On its left side a robot's swivel head needs a hollow pivot, with the shaft that drives the tool running through it. One per robot, 400 a year. Distances are along the tilt axis from the wrist centre.

The head's face lies at 65 mm, with a 32 mm bore and four M4 threads on a 40 mm circle at 60°, 120°, 240° and 300°. The fork's bearing, 50 mm bore, sits at 76 to 83, and a shaft seal of the same bore at 70 to 75; the pivot enters both from outside. Inside, the drive shaft has two 8 × 19 × 6 mm bearings at 67 to 73 and 78 to 84, with a 19 mm seal between them. A 68 mm pulley turns from 91.7 outward, and its 20 mm hub from 88. Head and payload weigh 12 kg. The seal's lip rubs through 280° of tilt, in grease and dust.

The pivot's outside and inside must run true to each other, since one carries the fork's bearing and the other the drive shaft's. A turned piece allows the bore to be ground first, and then pilot and journal together on an arbor in that bore. All three can't share one holding: only the collar is left to grip, and the bore opens at the collar's end. C45 is used because the seal's land can be induction hardened against the lip.

A 32 mm spigot, 2 mm long, centres it in the head. The 50 mm journal runs to 83, where a 55 mm collar holds the bearing's inner ring. The journal starts with a 20° cone, 3.6 mm smaller across, which opens the seal's lip and ends just short of it.

Inside, the 19 mm bore stops at a 16 mm shoulder at 67, and a circlip groove from 84 holds the bearings. Four plain holes pass the M4 screws. The end face lies at 87, so the screws' 4 mm heads stay 0.7 mm clear of the pulley.

The model, in CadQuery:

```python
"""Trunnion."""

import math
import cadquery as cq

LEAD_IN = 0.5
SLIP = 0.04
SEAL_LEAD = 20  # degrees, on the nose that opens a shaft seal's lip
CLEARANCE = {3: 3.4, 4: 4.5, 5: 5.5, 6: 6.6, 8: 9, 10: 11, 12: 13.5, 20: 22}  # ISO 273
PULLEY_Y = 84
SUPPORT_BEARING_BORE, SUPPORT_BEARING_WIDTH = 50, 7
SUPPORT_Y = 76
TRUNNION_NOSE = 3.6
TRUNNION_END, TRUNNION_COLLAR, TRUNNION_CIRCLE, TRUNNION_ANGLES = 87, 55, 40, (60, 120, 240, 300)
CROSS_BEARING_OUTSIDE, CROSS_BEARING_Y = 19, 67
CROSS_CLIP_BORE, CROSS_CLIP_OUTSIDE, CROSS_CLIP_WIDTH = 16, 20, 1
HEAD_HALF = 65
BEVEL_ROOM = 32


def polar(radius, angle):
    return radius * math.cos(math.radians(angle)), radius * math.sin(math.radians(angle))


start = HEAD_HALF - 2
shoulder = SUPPORT_Y + SUPPORT_BEARING_WIDTH
spigot_r = (BEVEL_ROOM - SLIP) / 2
seat_r = SUPPORT_BEARING_BORE / 2
collar_r = TRUNNION_COLLAR / 2
bore_r = CROSS_CLIP_BORE / 2
bearing_r = CROSS_BEARING_OUTSIDE / 2
nose_length = round(TRUNNION_NOSE / 2 / math.tan(math.radians(SEAL_LEAD)), 1)

# (radius, height)
outside = [
    (spigot_r - LEAD_IN, start),
    (spigot_r, start + LEAD_IN),
    (spigot_r, HEAD_HALF),
    (seat_r - TRUNNION_NOSE / 2, HEAD_HALF),
    (seat_r, HEAD_HALF + nose_length),
    (seat_r, shoulder),
    (collar_r - LEAD_IN, shoulder),
    (collar_r, shoulder + LEAD_IN),
    (collar_r, TRUNNION_END - LEAD_IN),
    (collar_r - LEAD_IN, TRUNNION_END),
]
inside = [
    (bore_r + LEAD_IN, start),
    (bore_r, start + LEAD_IN),
    (bore_r, CROSS_BEARING_Y - LEAD_IN),
    (bore_r + LEAD_IN, CROSS_BEARING_Y),
    (bearing_r, CROSS_BEARING_Y),
    (bearing_r, TRUNNION_END - LEAD_IN),
    (bearing_r + LEAD_IN, TRUNNION_END),
]

trunnion = (
    cq.Workplane("XZ")
    .polyline(outside + inside[::-1])
    .close()
    .revolve(360, (0, 0), (0, 1))
)

# DIN 472
groove = (
    cq.Workplane("XY", origin=(0, 0, PULLEY_Y))
    .circle(CROSS_CLIP_OUTSIDE / 2)
    .extrude(CROSS_CLIP_WIDTH + 0.1)
)
trunnion = trunnion.cut(groove)

trunnion = (
    trunnion.faces(">Z")
    .workplane(origin=(0, 0, TRUNNION_END))
    .pushPoints([polar(TRUNNION_CIRCLE / 2, a) for a in TRUNNION_ANGLES])
    .hole(CLEARANCE[4])
)

result = trunnion
```
